A lock's plug carries sliding wafers that block it until the right key is in. This one answers to an uncut key edge; a lock has up to two, depending on its key, so at most 400,000 a year. Dimensions are from the plug's axis, with the wafer flush.

- **Plug:** 13.85 mm diameter, with a cross slot 1.0 x 5.8 mm.
- **Housing:** bore 14 mm, with grooves 6.3 mm wide and 8.5 mm in radius above and below.
- **Key:** blade 2.2 mm thick, from 3.40 mm below to 5.10 mm above the axis once seated. Its upper edge sets the wafer's height.
- **Spring:** 1.7 mm diameter, centred 3.85 mm to one side, pushing down with 0.6 to 0.9 N from a floor 3.8 mm above. It needs 5.5 mm of length. Its pocket in the plug, 1.9 mm in diameter, is open to the slot and runs down to the lip, which leaves room out to 4.8 mm.
- **Stop:** a lip 4 mm below, from 4.1 mm outward on the spring's side. It must halt the wafer after 1.1 mm of travel.

Without a key, the wafer must hold the plug against a hand on the cylinder.

Flush means both ends must lie inside the plug, so the wafer is 13.8 mm long with its ends on a 6.9 mm radius. It is stamped from 0.8 mm brass, which slides well on both key and plug, and is 5.6 mm wide for 0.2 mm of play in the slot.

The key passes through a window 2.6 mm wide. Its upper edge, at 5.10 mm, rests on the blade and is the code. The lower edge is at −5 mm, well clear of the blade, so only the upper one sets the height. The bars beside the window are 1.5 mm wide, nearly two thicknesses, which a punch can leave without distorting them.

A finger reaches out to 4.65 mm under the spring. It lies between 1.7 and 2.9 mm below the axis, so it meets the lip after exactly 1.1 mm. The four end corners stay sharp because they catch the groove's flanks. The finger's corners are rounded by 0.2 mm.

The part in CadQuery (millimetres):

```python
"""Wafer A."""

import cadquery as cq

SLOT_Y = 0.9
PLAY = 0.2  # on each side of the key's blade in the window
STAKE_Y = -4
CODE, CODE_STEP = (1, 2, 1, 2, 3), 0.7  # from the front; 1 is the uncut blade
KEY_SINK = 0.05  # the wafers press the blade onto the keyway's drafted floor; their windows allow for it
WAFER_T = 0.8
WAFER_W = 5.6
WAFER_L = 13.8
WAFER_OUT = 1.1  # travel from flush to the lip, whose top is at STAKE_Y
FINGER_X, FINGER_H, FINGER_R = 4.65, 1.2, 0.2
FINGER_Y = STAKE_Y + WAFER_OUT + FINGER_H
KEY_T = 2.2
BLADE_H = 8.5
WINDOW_W, WINDOW_Y, WINDOW_R = KEY_T + 2 * PLAY, -5, 0.2  # in the wafers


def wafer_window(step):
    """The key's cut bears on the upper edge, which is the code; the lower edge clears the blade at any lift."""
    top = SLOT_Y + BLADE_H / 2 - (step - 1) * CODE_STEP - KEY_SINK
    return (
        cq.Workplane("XY", origin=(0, WINDOW_Y, 0))
        .box(WINDOW_W, top - WINDOW_Y, 2 * WAFER_T, centered=(True, False, True))
        .edges("|Z")
        .fillet(WINDOW_R)
    )


def wafer_blank():
    # finger that the spring presses on
    finger = cq.Workplane("XY", origin=(0, FINGER_Y - FINGER_H, 0)).box(
        FINGER_X, FINGER_H, WAFER_T, centered=(False, False, True)
    )
    return (
        cq.Workplane("XY")
        .circle(WAFER_L / 2)
        .extrude(WAFER_T / 2, both=True)
        .intersect(cq.Workplane("XY").box(WAFER_W, WAFER_L + 1, 2 * WAFER_T))
        .union(finger)
        .edges("|Z")
        .filter(lambda e: abs(e.Center().y) < -STAKE_Y)
        .fillet(FINGER_R)  # the four locking corners stay sharp
    )


def make_wafer(step):
    return wafer_blank().cut(wafer_window(step))


result = make_wafer(CODE[0])
```
